A micro servo needs its type name on one long side, readable after handling and damp storage, on 500,000 servos a year. The side is 20 mm long and runs from the floor up to the level of the mounting lugs, at 12.9 mm; a seam crosses it at 4.5 mm, from which both halves lean inward by half a degree. The servo, 8.75 mm wide, must still drop into a 9.0 mm cut-out with the label on.

Thickness comes first: the cut-out leaves 0.25 mm in all, so a film of 0.05 mm, adhesive included, uses a fifth of that. Polyester holds print and doesn't swell in damp air as paper would.

At 15.4 x 10.2 mm the label leaves 2.3 mm free at each end, enough to place it by hand without overhanging a corner. It has to cross the seam to be that tall. There the two faces meet at an angle of only one degree, and thin film follows that. It is a plain rectangle, cut from self-adhesive roll on a steel-rule die.

CAD program (build123d, mm):

```python
"""Label, lying on its adhesive back at z = 0, with y up the servo's side. The origin is the middle of the back, 7.4 mm above the servo's floor."""

from build123d import *

LABEL_LENGTH = 15.4
LABEL_HEIGHT = 10.2
LABEL_THICK = 0.05
BASE = (Align.CENTER, Align.CENTER, Align.MIN)

with BuildPart() as label:
    Box(LABEL_LENGTH, LABEL_HEIGHT, LABEL_THICK, align=BASE)

result = label.part
```
